Four of these make the square frame of a fine air filter, H14 to EN 1822, which is 610 x 610 x 70 outside. 3200 a year.

- The pleated glass-paper pack is 56 deep and reaches to the frame on all sides. It is sealed by liquid polyurethane, poured into each side in turn while that side lies lowest; the bed is 5 deep.
- An expanded-metal guard, 0.8 thick, lies inside the front face and must be held all round.
- A sponge gasket 15 wide and 8 thick is glued round the rear face. It is squeezed by 3 at the clamps, and pushes back with 20 kPa at a quarter squeeze.
- Clamp bars press on the front face, within 24 of the outer edge.
- Clean air passes over the frame, and nothing may flake off it.

Each side has to be a trough while the polyurethane sets, a seat for the gasket and a ledge for the clamp. A channel, open toward the filter's middle, is all three.

It is 70 mm deep, with two rims of 15. The rear rim carries the gasket over its full width. The front rim takes the clamp bar and holds the guard behind it. Lying lowest, the channel has 13.5 mm of depth inside for a 5 mm bed, so the liquid has ample freeboard.

The wall is 1.5 mm. Extruded 6063-T6 gives this section straight and without a seam, and at 3200 pieces a year each is only a length sawn off. Both ends are mitred at 45°, so the rims meet in one plane at the corners and the gasket has no step to leak over. Anodising gives a hard surface that doesn't flake as paint could.

The part in build123d (millimetres):

```python
"""HEPA side. A mitred channel along x, open toward +y."""

from build123d import *

HEPA = 610
HEPA_D = 70
HEPA_RIM = 15
HEPA_WALL = 1.5
HEPA_SECTION = [(0, 0), (HEPA_RIM, 0), (HEPA_RIM, HEPA_WALL), (HEPA_WALL, HEPA_WALL), (HEPA_WALL, HEPA_D - HEPA_WALL), (HEPA_RIM, HEPA_D - HEPA_WALL), (HEPA_RIM, HEPA_D), (0, HEPA_D)]

with BuildPart() as part:
    with BuildSketch(Plane.YZ):
        Polygon(*HEPA_SECTION, align=None)
    extrude(amount=HEPA / 2, both=True)
    with BuildSketch():
        Polygon((-HEPA / 2, 0), (HEPA / 2, 0), (0, HEPA / 2), align=None)
    extrude(amount=HEPA_D, mode=Mode.INTERSECT)

result = part.part
```
